A gear carrier of about 35 g floats lengthwise in a robot joint, and a small ring in each end of its steel sun gear has to limit that float, so 3,000 are needed a year. From the sun's end face, the recess for the ring is 6 mm across and 1 mm deep, and the neighbour that it runs against stands 0.3 mm away: an aluminium hub at one end, a steel gear at the other, with up to 4,000 rpm between them. A 2.5 mm shaft passes through the middle. The gears are straight-toothed and give no thrust, and everything runs in grease.

With no thrust from the teeth, the ring only catches the carrier's own weight and jolts. What counts is that it runs quietly on steel and on aluminium without scoring either. Acetal does that, and at 6 mm and 4,000 rpm it rubs at 1.3 m/s at most.

It is turned from rod, 1.2 mm thick, so it stands 0.2 mm out of the recess and leaves 0.1 mm of play at each end. The outside is 6.08 mm: soft plastic needs that much interference to stay put in a 6 mm steel recess. A 0.2 mm chamfer on the inner end starts it. The 3.4 mm hole stays well clear of the shaft even after the press fit has closed it a little.

CAD program (FreeCAD, mm):

```python
"""Sun thrust washer. One is pressed into each end of the output sun; they set the input stage's end play.

z = 0 is the inner end, on the recess's floor; z counts outward, so the sun's end face is at z = 1.
"""

import FreeCAD as App
import Part
from FreeCAD import Vector

SOFT_PRESS = 0.08  # acetal in steel
EDGE = 0.2  # broken edge
WASHER_T = 0.2
SUN_WASHER_D, SUN_WASHER_BORE, SUN_RECESS = 6, 3.4, 1
SUN_WASHER_T = SUN_RECESS + WASHER_T

bore_r = SUN_WASHER_BORE / 2
outer_r = (SUN_WASHER_D + SOFT_PRESS) / 2

half_section = Part.Face(Part.makePolygon([
    Vector(bore_r, 0, 0),
    Vector(outer_r - EDGE, 0, 0),
    Vector(outer_r, 0, EDGE),
    Vector(outer_r, 0, SUN_WASHER_T),
    Vector(bore_r, 0, SUN_WASHER_T),
    Vector(bore_r, 0, 0),
]))

washer = half_section.revolve(Vector(0, 0, 0), Vector(0, 0, 1), 360)

result = washer
Part.show(result)
```
